This shell closes the front of the robot's base, from the skirt at 95 mm to the doors at 250. It must come off forward for service.

Datum: the floor under the body's middle. "Ahead" is forward.
- Lidar 200 ahead: 59 across up to 227 high, then 48 across up to 248. It scans from that upper part over 270 degrees, with a blind sector behind.
- Stereo cameras 65 to each side, 238 ahead and 196 high, look up at 45 degrees.
- Four 16 mm rangers look forward at 157 high, 97.5 and 122.5 to each side.
- A steel face 254 ahead has M4 threads 62 to each side, 78 high.
- Two upright steel webs, at 43 degrees to the front, have slots 14.6 high at 237, 150 to each side and 17 behind.
- Side panels begin 158 ahead at the bottom and 125 at the top. In the lidar's slot they leave the floor free up to 217 to each side, back to 47 behind.
- Corner lenses on the skirt begin 120 to each side, and reach 107 high from 136 outward.
- A steel shield behind the lidar, 61 wide, 127 to 167 ahead and up to 253 high, stays on the robot and closes the gap that the cover leaves there.

Expect knocks from luggage. 4,000 a year.

One PC-ABS moulding with a 3 mm wall does the whole job, drawn straight forward, the way it also leaves the robot. Its front wall rolls over into the floor of the lidar's slot, which slopes slightly down to the front. Two walls in a V close the slot at the back, inside the blind sector.

The notch round the lidar is open to the rear; a closed hole would trap the cover on the lidar. Scoops in the front hold tapered seats for the camera windows, and the rangers sit in 16.15 mm holes.

Two tabs behind the skirt take the screws. The rear ends cannot be reached with a driver, so two cross-shaped pegs, 14 mm high, enter the web slots. Their draft brings them to 14.2 mm there, which leaves 0.4 mm of play.

Such a broad shell needs a generous gate. It fills through a tongue 60 mm wide and as thick as the wall, on the lower edge, where the skirt hides it.

The model, in build123d:

```python
"""Base cover.

It is laid out from the floor under the body's middle, with y to the rear and z up. The finished piece is then moved: its origin
lies 254 ahead and 95 high, with y up and z forward, along the pull of the mould.
"""

import math
from collections import namedtuple
from functools import cache
from build123d import *
from build123d.topology import SkipClean

X, Y, Z = Vector(1, 0, 0), Vector(0, 1, 0), Vector(0, 0, 1)
SIDES = (1, -1)  # the robot's left is +x
WALL = 3  # of all shells
SEAM = 0.8  # between fixed shells
HULL = [(-267, 20, 267, 20, 223, 3.3, 3.3), (-270, 95, 270, 95, 225, 3.3, 3.3), (-273, 170, 273, 170, 227, 3.3, 3.3),
        (-273, 250, 271, 250, 228, 3.3, 3.2),
        (-266, 340, 270, 340, 229.5, 3.25, 3.2), (-256, 450, 266, 450, 229.5, 3.2, 3.2), (-246, 560, 261, 560, 229.5, 3.2, 3.3),
        (-235, 670, 254, 670, 229.5, 3.2, 3.4),
        (-226, 760, 247, 760, 229.4, 3.2, 3.5), (-219, 820, 241, 820, 229.3, 3.2, 3.6), (-214, 856, 237, 858, 228.5, 3.2, 3.6),
        (-207, 885, 226, 898, 221, 3.25, 3.7),
        (-201, 905, 200, 950, 209, 3.5, 3.9), (-195, 920, 168, 1010, 201, 3.6, 4.1), (-190, 932, 141, 1058, 197, 3.6, 4.2),
        (-182, 947, 114, 1078, 192, 3.6, 4.2),
        (-168, 965, 82, 1082.5, 185, 3.6, 4.1)]
GLASS_TILT = 26
GLASS_W = 346
GLASS_L = 230
GLASS_N = (3.6, 4.1)
GLASS = Plane((0, -50, 1027), X, Z.rotate(Axis.X, GLASS_TILT))  # the screen's outer face
GLASS_RIM = 3
SKIRT_TOP = 95
SKIRT_JOINT = 158
LENS_X, LENS_TOP, LENS_PULL = 130, 107, -42
SLOT_Z, SLOT_TOP, SLOT_END, SLOT_TIP, SLOT_SLOPE = 229, 250, 47, -162, 1.5
SLOT_SEAM = 217  # in the slot's floor, between base cover and side panels
SCOOP_X, SCOOP_Z, HUMP_X, HUMP_Z = (58, 138, 178), 184, 18, 211
RANGER_X, RANGER_PITCH, RANGER_Z, RANGER_D = 110, 25, 157, 16
LIDAR_Y, LIDAR_NOTCH = -200, 62
STEREO_X = 65
STEREO_Z = 200
STEREO_WINDOW = (30, 9)
SKIRT_SCREW_X = 62
SKIRT_SCREW_Z = 78
LOWER_DECK = 254
END_TAB_Y = 254
PEG_W = 6
PEG_H = 14
PEG_RIB = 1.6
BASE_PEG = (150, 237)
WEB_AT, WEB_WAY = Vector(108, -22), 43
WEB_SLOT = (BASE_PEG[0] - WEB_AT.X) / math.cos(math.radians(WEB_WAY))
LAP, LAP_T, GLUE_GAP = 10, 2, 0.15  # a bonded cover's lip behind its neighbour
TAB_END = 8  # from a screw tab's hole to its end
GATE_W = 60  # of the tongue by which the cover is filled
CLEAR = {3: 3.4, 4: 4.5, 5: 5.5, 6: 6.6}


def blend(rows, t):
    """The smooth curve that a table of rows steers, at t from 0 to the last row's number."""
    k = min(int(t), len(rows) - 2)
    u = t - k
    rows = [[2 * a - b for a, b in zip(rows[0], rows[1])], *rows, [2 * a - b for a, b in zip(rows[-1], rows[-2])]]
    weights = ((1 - u) ** 3, 3 * u**3 - 6 * u * u + 4, -3 * u**3 + 3 * u * u + 3 * u + 1, u**3)
    return [sum(w * v for w, v in zip(weights, column)) / 6 for column in zip(*rows[k:k + 4])]


def steps(a, b, count):
    return [a + (b - a) * k / count for k in range(count + 1)]


def root(rising, low, high):
    for _ in range(26):
        mid = (low + high) / 2
        low, high = (low, mid) if rising(mid) > 0 else (mid, high)
    return mid


def ease(a, b, v):
    u = min(max((v - a) / (b - a), 0), 1)
    return u * u * (3 - 2 * u)


def polar(r, degrees):
    return Vector(r * math.cos(math.radians(degrees)), r * math.sin(math.radians(degrees)))


def oval(front, rear, count=48):
    """Points round a unit square with crowned sides and corners of the given fullness, from the middle of its front."""
    ways = [polar(1, 360 * k / count - 90) for k in range(count)]
    return [w / (abs(w.X) ** n + abs(w.Y) ** n) ** (1 / n) for w in ways for n in [rear if w.Y > 0 else front]]


def loop(points):
    return Wire([Edge.make_spline(points, periodic=True, parameters=list(range(len(points) + 1)))])


def skin(grid, inset=0.0, roofed=False):
    """A smooth solid through rings of points, or the room that lies a wall's thickness inside it."""
    rings = []
    for k, ring in enumerate(grid):
        flat = (ring[len(ring) // 3] - ring[0]).cross(ring[2 * len(ring) // 3] - ring[0])
        ups = [b - a for a, b in zip(grid[k - 1], grid[k + 1])] if 0 < k < len(grid) - 1 else [flat] * len(ring)
        rings.append([p - (ring[(i + 1) % len(ring)] - ring[i - 1]).cross(up).normalized() * inset for i, (p, up) in enumerate(zip(ring, ups))])
    if roofed:
        rings[-1] = [p - Z * inset for p in grid[-1]]
    return Solid.make_loft([loop(r) for r in rings])


def block(x=(-400, 400), y=(-400, 400), z=(0, 1200), on=Plane.XY):
    (x0, x1), (y0, y1), (z0, z1) = sorted(x), sorted(y), sorted(z)
    return Solid.make_box(x1 - x0, y1 - y0, z1 - z0, Plane(on.from_local_coords((x0, y0, z0)), on.x_dir, on.z_dir))


def rod(at, way, d, length, draft=0.0):
    """A pin from a point along a direction; with draft it widens on its way."""
    on = Plane(Vector(at), z_dir=Vector(way))
    return Solid.make_cone(d / 2, d / 2 + length * math.tan(math.radians(draft)), length, on) if draft else Solid.make_cylinder(d / 2, length, on)


def outline(corners, on=Plane.XY):
    """A closed wire through corners (u, v) or (u, v, radius)."""
    points, marks = [Vector(*c[:2]) for c in corners], []
    for k, (p, c) in enumerate(zip(points, corners)):
        a, b = (points[k - 1] - p).normalized(), (points[(k + 1) % len(points)] - p).normalized()
        if len(c) > 2 and c[2]:
            half = math.acos(a.dot(b)) / 2
            marks.append([p + a * (c[2] / math.tan(half)), p + (a + b).normalized() * (c[2] / math.sin(half) - c[2]),
                          p + b * (c[2] / math.tan(half))])
        else:
            marks.append([p])
    edges = []
    for here, there in zip(marks, marks[1:] + marks[:1]):
        here, there = [on.from_local_coords(p) for p in here], on.from_local_coords(there[0])
        edges += [Edge.make_three_point_arc(*here)] if len(here) > 1 else []
        edges += [Edge.make_line(here[-1], there)] if (here[-1] - there).length > 1e-6 else []
    return Wire(edges)


def both_sides(half):
    """A symmetric list of corners from its half at +x."""
    return [*half, *[(-c[0], *c[1:]) for c in half[::-1] if c[0]]]


def prism(corners, on, start, end):
    return Solid.extrude(Face(outline(corners, on.offset(start))), on.z_dir * (end - start))


def one(shape):
    """The main solid that a cut leaves."""
    return max(shape.solids(), key=lambda s: s.volume) if len(shape.solids()) > 1 else shape.solids()[0]


def reach(solid, at, way):
    """How far it is from a point to a solid's surface."""
    return min(d for p, _ in solid.find_intersection_points(Axis(at, way)) if (d := (p - Vector(at)).dot(Vector(way))) > 0)


@cache
def hull_rows():
    front, rear = (GLASS.from_local_coords((0, s * (GLASS_L / 2 + GLASS_RIM))) for s in (-1, 1))
    return [*HULL, (front.Y, front.Z, rear.Y, rear.Z, GLASS_W / 2 + GLASS_RIM, *GLASS_N)]


@cache
def hull_row(t):
    return blend(hull_rows(), t)


@cache
def station(y, z):
    """Which section of the body passes through this point of the side view."""
    def above(t):
        y0, z0, y1, z1 = hull_row(t)[:4]
        return z0 + (z1 - z0) * (y - y0) / (y1 - y0) - z
    return root(above, 0, len(HULL))


def slot_floor(y):
    return SLOT_Z + (y - SLOT_END) * math.tan(math.radians(SLOT_SLOPE))


@cache
def base_hull(inset=0.0):
    """The base: its wall rolls over into the floor of the lidar slot, which has two scoops and a hump between them."""
    def top(x, y):
        scoop = ease(HUMP_X, SCOOP_X[0], abs(x)) * ease(SCOOP_X[2], SCOOP_X[1], abs(x)) * ease(-212, -275, y - (x / 33) ** 2)
        level = slot_floor(y) - (slot_floor(-270) - HUMP_Z) * ease(-225, -275, y) * ease(SCOOP_X[1], SCOOP_X[0], abs(x))
        return level + (SCOOP_Z - level) * scoop

    def point(p, depth, drop):
        edge = top(p.X * 227, p.Y * 273)
        z = edge - drop - (edge - 200) * ease(10, 130, drop)
        y0, _, _, _, half, *_ = hull_row(station(0, z))
        x, y = (half - depth) * p.X * (1 + 0.04 * ease(-0.4, 0.9, p.Y)), (-y0 - depth) * p.Y
        return Vector(x, y, z + (top(x, y) - edge) * ease(12, 0, drop) + max(depth - 55, 0) ** 2 / 700)

    plan = oval(*HULL[0][5:], 144)
    profile = [(0, 130), (0, 95), (0, 66), (0, 43), (0, 26), (0, 15), (0, 8), (1, 2.5), (6, 0), (13, 0), (22, 0), (33, 0), (46, 0), (61, 0), (78, 0),
               (97, 0)]
    grid = [[point(p, *blend(profile, t)) for p in plan[72:] + plan[:72]] for t in steps(0, len(profile) - 1, 30)]
    return one(skin(grid, inset, roofed=True).cut(block((-170, 170), (-215, 215), (0, 30), Plane((0, 0, slot_floor(0) + 0.5 - inset), X,
                                                                                                 Z.rotate(Axis.X, SLOT_SLOPE)))))


Form = namedtuple("Form", "frame outside room trim bosses dents holes pins", defaults=((), (), (), ()))


def pocket(form):
    """The wall's hidden side, with its edges and bosses."""
    with BuildPart() as hidden:
        add(form.trim)
        add(form.room, mode=Mode.SUBTRACT)
        if form.bosses:
            add(form.bosses)
        if form.holes:
            add(form.holes, mode=Mode.SUBTRACT)
    return hidden.part


def pierced(shape, form):
    """Cuts a field of small holes, whose faces stay apart from the large ones round it."""
    if not form.pins:
        return shape
    box = Compound(list(form.pins)).bounding_box()
    field = block(*[(low - 2, high + 2) for low, high in zip(box.min - Y * 5, box.max + Y * 5)])
    with SkipClean():
        faces = [*one(one(shape & field).cut(*form.pins)).faces(), *one(shape.cut(field)).faces()]
    return Solid(Shell([f for f in faces if f.geom_type != GeomType.PLANE or field.shell().distance_to(f.center()) > 1e-4]))


def common(*solids):
    shape = solids[0]
    for other in solids[1:]:
        shape = one(shape & other)
    return shape


def tab(x, y, z, edge_z, way, hole=CLEAR[4], width=20):
    """A screw tab that hangs below a shell's lower edge, set back from the skin: its ledge and plate, and the relief and hole in front of it."""
    on = Plane((x, y, 0), Y * way, X * way)
    body = common(prism([(0, z - TAB_END), (70, z - TAB_END), (70, edge_z + 3.4), (0, edge_z + 2.2)], on, -width, width),
                  prism(both_sides([(width / 2, -way), (width / 2 + 1, 71 * way)]), Plane((x, y, z)), -10, 40))
    relief = [outline([(-w, z - 10 - drop), (w, z - 10 - drop), (w, edge_z - 0.6 + rise), (-w, edge_z - 0.6 + rise)],
                      Plane((x, y + way * d, 0), X, -Y))
              for w, d, drop, rise in ((width / 2 + 1, 2.5, 0, 0), (width / 2 + 3, 72, 2, 0.75))]
    return body, [Solid.make_loft(relief), rod((x, y - way, z), Y * way, hole, 5)]


def lapped(form, rays, way, depth=LAP, t=LAP_T, gap=GLUE_GAP):
    """Adds a lip that runs on from an edge, set back behind the neighbouring shell. The rays meet the wall along that edge."""
    edge, ahead = ([p + way * w + out * reach(form.room, p + way * w, out) for p, out in rays] for w in (0, LAP))
    normals = [(b - a).cross(way).normalized() for a, b in zip(edge[:1] + edge, edge[1:] + edge[-1:])]
    normals = [n * math.copysign(1, n.dot(out)) for n, (_, out) in zip(normals, rays)]

    def strip(span, offsets, longer, draft):
        ends = [a + (a - b).normalized() * longer for a, b in (edge[:2], edge[:-3:-1])]
        corners = [(span[k] + (2 * k - 1) * draft * offsets[j], offsets[j]) for k, j in ((0, 0), (1, 0), (1, 1), (0, 1))]
        return Solid.make_loft([Wire.make_polygon([start + way * w + n * (d + (q - p).dot(n) * w / LAP) for w, d in corners])
                                for start, p, q, n in zip([ends[0], *edge[1:-1], ends[1]], edge, ahead, normals)])

    return form._replace(bosses=[*form.bosses, strip((-t - 0.5, depth), (-gap - t, 1), 0, 0)],
                         dents=[*form.dents, strip((0, depth + 1), (-gap, 12), 1, 0.02)])


def gate_tongue(form, edge_z, tip_z):
    """A tongue in the middle of a shell's lower edge, as thick as the wall."""
    z = edge_z + GLUE_GAP
    return lapped(form, [(Vector(x, 0, z), form.frame.z_dir) for x in steps(-GATE_W / 2, GATE_W / 2, 3)], -Z, z - tip_z, WALL, SEAM)


def blade(tip, length, w, h, lead=0):
    """A drafted rib that runs along y from its tip into the wall; the lead eases its tip."""
    rings = [(0, -lead), (2 * lead, 0), (abs(length) + 8, 0.01 * (abs(length) + 8))][not lead:]
    return Solid.make_loft([outline(both_sides([(max(w / 2 + g, 0.7), s * max(h / 2 + g, 0.7)) for s in (-1, 1)]), Plane(tip + Y * math.copysign(y, length), -X, Y))
                            for y, g in rings], ruled=True)


def peg(tip, length):
    """A cross-shaped peg with a lead-in."""
    return [blade(tip, length, PEG_RIB, PEG_H, 1.5), blade(tip + Y * math.copysign(0.5, length), length, PEG_W, PEG_RIB, 1.5)]


def base_zone(gap):
    return prism([(-400, 60), (-SKIRT_JOINT + gap, 60), (-SKIRT_JOINT + gap, 114), (-125 + gap, 170, 60), (-125 + gap, 240), (-400, 240)], Plane.YZ,
                 -310, 310)


def lens_zone(gap):
    corners = [(LENS_X - 10 - 2 * gap, SKIRT_TOP - 3), (290, SKIRT_TOP - 3), (290, LENS_TOP + gap), (LENS_X + 6 - gap, LENS_TOP + gap),
               (LENS_X - 10 - 2 * gap, SKIRT_TOP + 2 + gap)]
    zone = prism(corners, Plane.XZ, SKIRT_JOINT + 1 - gap, 290)
    return zone if gap else one(zone.cut(block(z=(0, 50), on=Plane((175, -220, LENS_TOP - 0.15), z_dir=Z - polar(0.01, LENS_PULL)))))


def four_ways(solid):
    return [solid, solid.mirror(Plane.YZ), solid.mirror(Plane.XZ), solid.rotate(Axis.Z, 180)]


def stereo_seat(side, gap):
    w, h = (v / 2 + gap for v in STEREO_WINDOW)
    return Solid.make_loft([outline(both_sides([(w + t, -h - t, h + t - 0.5), (w + t, h + t, h + t - 0.5)]),
                                    Plane((side * STEREO_X, y, STEREO_Z), X, -Y)) for y, t in ((-222, -0.19), (-262, 0.19))])


def blind_wedge(inset, z):
    """The lidar's blind sector, whose two walls close the slot at the back."""
    slope = (SLOT_END - 3 - SLOT_TIP) / SLOT_SEAM
    return prism(both_sides([(0, SLOT_TIP + inset * 1.36, 25 - inset), (260, SLOT_TIP + inset * 1.36 + 260 * slope), (260, 120)]), Plane.XY, *z)


@cache
def base_form(runner=0):
    top = SLOT_TOP - 1  # passes under the doors
    wings = prism(both_sides([(SLOT_SEAM, -135), (SLOT_SEAM - 1.9, SLOT_END)]), Plane.XY, 212, top)
    trim = one(base_zone(-SEAM / 2).cut(block(z=(0, SKIRT_TOP + SEAM)), *four_ways(lens_zone(0.7))[:2]).fuse(wings, block((-60, 60), (-170, -130), (212, top))))
    dents = [stereo_seat(s, 0.09) for s in SIDES] + [rod((s * (RANGER_X + k * RANGER_PITCH / 2), -250, RANGER_Z), -Y, RANGER_D + 0.15, 30)
                                                     for s in SIDES for k in SIDES]
    bosses = []
    for side in SIDES:
        boss, cuts = tab(side * SKIRT_SCREW_X, -END_TAB_Y, SKIRT_SCREW_Z, SKIRT_TOP + SEAM, -1)
        tip = Vector(side * BASE_PEG[0], (WEB_AT + polar(WEB_SLOT, WEB_WAY)).Y + 12, BASE_PEG[1])  # through a pedestal web
        bosses += [boss, *peg(tip, -reach(blind_wedge(WALL, (205, top)), tip, -Y))]
        dents += cuts
    outside, room = (one(base_hull(t).fuse(blind_wedge(t, (205, LOWER_DECK + 6 + t)))) for t in (0, WALL))
    form = Form(Plane((0, -END_TAB_Y, SKIRT_TOP), X, -Y), outside, room, trim, bosses, dents, [lidar_notch()])
    return gate_tongue(form, SKIRT_TOP + SEAM, SKIRT_SCREW_Z - TAB_END - runner)


def lidar_notch():
    half = LIDAR_NOTCH / 2  # open behind the lidar, so that the cover draws off forward
    return prism(both_sides([(half, LIDAR_Y - half, half - 1), (half + 2, -110)]), Plane.XY, 205, 300)


form = base_form()

hidden = pocket(form)
with BuildPart() as shell:
    add(form.outside)
    add(hidden, mode=Mode.INTERSECT)
    if form.dents:
        add(form.dents, mode=Mode.SUBTRACT)
with BuildPart() as piece:
    add(pierced(one(shell.part), form).moved(form.frame.location.inverse()), clean=False)

result = piece.part
```
